- Takes the bowl's drive off a mixer's hook spindle and sends it by two XPZ V-belts to a shaft further back.
- That shaft carries a pulley of 200 mm datum diameter and must turn at 0.4 times the spindle's speed.
- Datum: the top of the large pulley's hub on the same spindle, about 66 mm across, on which this part stands.
- Spindle: a 32 mm seat that ends 26 mm above the datum. A 10 mm wide key, shared with the hub, reaches 20.5 mm up and stands 3 mm proud.
- From above, a nut with a 44 mm washer clamps the whole stack and must not bottom on the seat's end.
- Belt centres 8 and 20 mm above the datum.
- Torque: 15 N m at worst, at up to 200 rpm.
- Dry, some flour dust; 500 a year.

The speed ratio fixes the datum diameter: 0.4 × 200 = 80 mm. With 2 mm of rim above the datum line, the outside is 84 mm, small enough to turn from C45 bar. Grooves and bore are cut in one chucking, so they run true to each other. The piece is then parted off, faced, broached and blackened.

The two SPZ grooves have the 34 degree angle for this diameter. At 15 N m the belts pull 15 / 0.04 = 375 N between them.

A height of 28 mm puts 8 mm outside each groove's centre and stands 2 mm above the spindle's seat, so the nut clamps the pulley and not the shaft. Between groove bottom and keyway, 11 mm of steel is left.

The part in FreeCAD (millimetres):

```python
"""Takeoff pulley."""

from math import radians, tan
import FreeCAD as App
import Part
from FreeCAD import Vector

HUB_BORE = 32
SPINDLE_KEY_WIDTH = 10
KEY_PLAY = 0.06
KEYWAY_DEPTH = 3.3
TAKEOFF_PULLEY = 80
GROOVE_W = 8.5
GROOVE_PITCH = 12
GROOVE_EDGE = 8
GROOVE_OVER = 2
GROOVE_UNDER = 9
BOWL_BELTS = 2
TAKEOFF_H = 2 * GROOVE_EDGE + (BOWL_BELTS - 1) * GROOVE_PITCH


def groove_levels(top, count):
    return [top - GROOVE_EDGE - k * GROOVE_PITCH for k in range(count)]


def vee(datum, z, under, angle):
    """Corners of an SPZ section on this datum diameter."""
    flank = [(datum / 2 + r, GROOVE_W / 2 + r * tan(radians(angle / 2))) for r in (-under, GROOVE_OVER)]
    return [Vector(r, 0, z - half) for r, half in flank] + [Vector(r, 0, z + half) for r, half in flank[::-1]]


def groove_angle(datum):
    return 34 if datum <= 80 else 38


part = Part.makeCylinder(TAKEOFF_PULLEY / 2 + GROOVE_OVER, TAKEOFF_H)
rims = [e for e in part.Edges if isinstance(e.Curve, Part.Circle)]
part = part.makeChamfer(0.5, rims)

for z in groove_levels(TAKEOFF_H, BOWL_BELTS):
    corners = vee(TAKEOFF_PULLEY, z, GROOVE_UNDER, groove_angle(TAKEOFF_PULLEY))
    section = Part.Face(Part.makePolygon(corners + corners[:1]))
    groove = section.revolve(Vector(0, 0, 0), Vector(0, 0, 1), 360)
    part = part.cut(groove)

bore = Part.makeCylinder(HUB_BORE / 2, TAKEOFF_H)
key_slot = SPINDLE_KEY_WIDTH + KEY_PLAY
keyway = Part.makeBox(
    HUB_BORE / 2 + KEYWAY_DEPTH,
    key_slot,
    TAKEOFF_H,
    Vector(0, -key_slot / 2, 0),
)

result = part.cut(bore).cut(keyway)
Part.show(result)
```
